Design the carrier of a drone's tilting camera. It holds the 10 g camera on both sides and hangs on soft dampers. 1,000,000 a year.

The datum is the tilt axis at the camera's middle; x is to the right, y forward.
- Left: a motor's base face at x -12.3, with two M1.4 screws at y +3 and -3. Peak torque is 3 mN m.
- Right: a 7 mm bearing, 2 mm wide, from x 10.1 to 12.1, bonded. A pivot with a 4.8 mm head passes it from outside.
- The camera is up to 17.6 mm wide and swings within 13 mm of the axis. Its stop lug points forward at rest, spans 27 degrees each way, and lies at radius 2.8 to 6 mm, up to x 9.45. Travel must end at 120 degrees each way.
- Dampers: four 2.6 mm necks at x 7.1 and -7.1, y -17.9 and -37.5. They are 1 mm long and centred at the axis's height.
- A flat flex drops through on the centre line at y -18.7.
- The 0.8 mm camera cable leaves through the bearing and needs holding behind it.
- Side walls stand at x 15 and -15.

Two arms, a cross wall and a damper platform have to hold one axis in line, so I make them as one moulding. Glass-filled nylon keeps the 1 mm sections stiff. The tool parts through the tilt axis, and the walls draft both ways from it.

The cross wall is 1.1 mm thick and stands 13.6 mm behind the axis, clear of the swinging camera. The left arm ends in a 9.2 mm disc with two 1.6 mm screw holes. The right one has a cup, 8.8 mm outside and 7.1 mm inside, for the bearing. One slide forms the cup and another the screw holes.

A lug on the right arm points rearward and spans 33 degrees each way. With the camera's 27 degrees, that leaves 180 - 33 - 27 = 120 degrees of travel.

The platform is 1 mm thick, with four 2.6 mm holes and a 7 x 18 mm window for the flex. A small clip behind the bearing grips the cable, which is pressed in from above. Its slot is 0.7 mm wide and squeezes the cable by 0.1 mm; at 0.8 mm, just the cable's thickness, it wouldn't grip, and the cable could slip out at the open top.

CAD program (build123d, mm):

```python
"""Yoke."""

import functools
import math
from build123d import *

MOULDED_PLAY = 0.1
TILT_Y = 52.5  # from the drone's middle, as is each y in YOKE_WALL, PLATFORM, DAMPERS and GIMBAL_WINDOW; the part is built about the tilt axis
HEAD_SIDE = 8.8
MOTOR_ARM = (-13.3, -12.3)
TILT_SCREW_Y = 3
IDLER_ARM = (9.7, 10.8)
IDLER_DISC_R = 7.4
IDLER_D = 7
IDLER_X = (10.1, 12.1)
TILT_RANGE, STOP_LUG = 120, 27  # degrees each way; half the span of the head's stop lug
STOP_PLAY = 0.25  # along the tilt axis, between each stop lug and the piece that passes it
YOKE_WALL, YOKE_HALF_HEIGHT, PLATFORM = (37.8, 38.9), 6.6, (9.8, 12.3, 1)  # platform: half width, rear edge, thickness
DAMPERS, DAMPER_HOLE = [(x, y) for y in (15, 34.6) for x in (7.1, -7.1)], 2.6
GIMBAL_WINDOW = (26.3, 7, 18, 1.5)  # in the platform, for the flex: y, width, length, corner
LEAD_CLIP = (IDLER_ARM[1] + 0.35, -10.5, 0.5)  # where the yoke holds the camera's lead, from the tilt axis
CLEAR_D = 1.6


def polar(radius, degrees, centre=(0, 0)):
    return centre[0] + radius * math.cos(math.radians(degrees)), centre[1] + radius * math.sin(math.radians(degrees))


def slab(x, y, z):
    """A block from its ranges."""
    return Solid.make_box(x[1] - x[0], y[1] - y[0], z[1] - z[0], Plane((x[0], y[0], z[0])))


def across(points, x0, x1):
    """A side profile (y, z), drawn from x0 to x1."""
    return Solid.extrude(Face(Wire.make_polygon([(x0, y, z) for y, z in points])), (x1 - x0, 0, 0))


def lengthwise(points, y0, y1):
    """A cross section (x, z), drawn from y0 to y1."""
    return Solid.extrude(Face(Wire.make_polygon([(x, y0, z) for x, z in points])), (0, y1 - y0, 0))


def sideways(x0, x1, d, y=0, z=0):
    """A cylinder along the tilt axis."""
    return Solid.make_cylinder(d / 2, abs(x1 - x0), Plane((min(x0, x1), y, z), z_dir=(1, 0, 0)))


def stop_lug(heading, half_span, inner, outer, x0, x1):
    """A lug whose flanks point at the tilt axis."""
    corners = (inner, -half_span), (outer, -half_span), (outer, half_span), (inner, half_span)
    return across([polar(radius, heading + angle) for radius, angle in corners], x0, x1)


def yoke_blade(x0, x1, y0, y1):
    """An upright wall, drafted both ways from the tilt axis."""
    section = lambda z, d: Wire.make_polygon([(x0 + d, y0 + d, z), (x1 - d, y0 + d, z), (x1 - d, y1 - d, z), (x0 + d, y1 - d, z)])
    return Solid.make_loft([section(-8, 0.1), section(0, 0), section(8, 0.1)], ruled=True)


@functools.cache
def make_yoke():
    """Two arms on a cross wall, and the platform that hangs on the dampers."""
    rear, front = [y - TILT_Y for y in YOKE_WALL]
    high, (half, end, thick) = YOKE_HALF_HEIGHT, PLATFORM
    taper = lambda neck: across([(rear - 1, -high), (front, -high), (0, -neck), (0, neck), (front, high), (rear - 1, high)], -15, 15)
    arm = lambda radius, neck: sideways(-15, 15, 2 * radius).fuse(taper(neck))
    with BuildPart() as yoke:
        add(yoke_blade(MOTOR_ARM[0] + 0.05, IDLER_ARM[1], rear, front) & slab((-15, 15), (-20, 0), (-high, high)))
        add([yoke_blade(MOTOR_ARM[0] + 0.05, MOTOR_ARM[1] - 0.05, rear, 9) & arm(4.6, 4.5), yoke_blade(*IDLER_ARM, rear, 9) & arm(IDLER_DISC_R, 5.5)])
        add([sideways(*MOTOR_ARM, 9), sideways(IDLER_ARM[0] + 0.2, IDLER_X[1], IDLER_D + 1.8)])
        add(stop_lug(180, 180 - TILT_RANGE - STOP_LUG, 4, 7.6, HEAD_SIDE + STOP_PLAY, IDLER_ARM[0] + 0.3))
        with BuildSketch(Plane.XY.offset(-thick / 2)):
            with Locations((0, (end - TILT_Y + front) / 2 - 0.1)):
                RectangleRounded(2 * half, front - end + TILT_Y - 0.2, 0.8)
            with Locations((0, GIMBAL_WINDOW[0] - TILT_Y)):
                RectangleRounded(*GIMBAL_WINDOW[1:], mode=Mode.SUBTRACT)
            with Locations(*[(x, y - TILT_Y) for x, y in DAMPERS]):
                Circle(DAMPER_HOLE / 2, mode=Mode.SUBTRACT)
        extrude(amount=thick)
        # The clip for the camera's lead, behind the idler bearing; its slot is 0.7 wide, and grips the 0.8 lead
        x, y, z = LEAD_CLIP
        clip = [(IDLER_ARM[1] - 0.3, z - 1.3), (x + 1.15, z - 1.3), (x + 1.15, z + 0.9), (x + 0.55, z + 0.9), (x + 0.35, z + 0.4), (x + 0.35, z - 0.4), (IDLER_ARM[1] - 0.3, z - 0.4)]
        add(lengthwise(clip, y - 1, y + 1))
        screw_holes = [sideways(-15, -12, CLEAR_D, y) for y in (TILT_SCREW_Y, -TILT_SCREW_Y)]
        add([sideways(IDLER_X[0], 14, IDLER_D + MOULDED_PLAY), sideways(9, 11, IDLER_D - 0.7), *screw_holes], mode=Mode.SUBTRACT)
    return yoke.part


result = make_yoke()
```
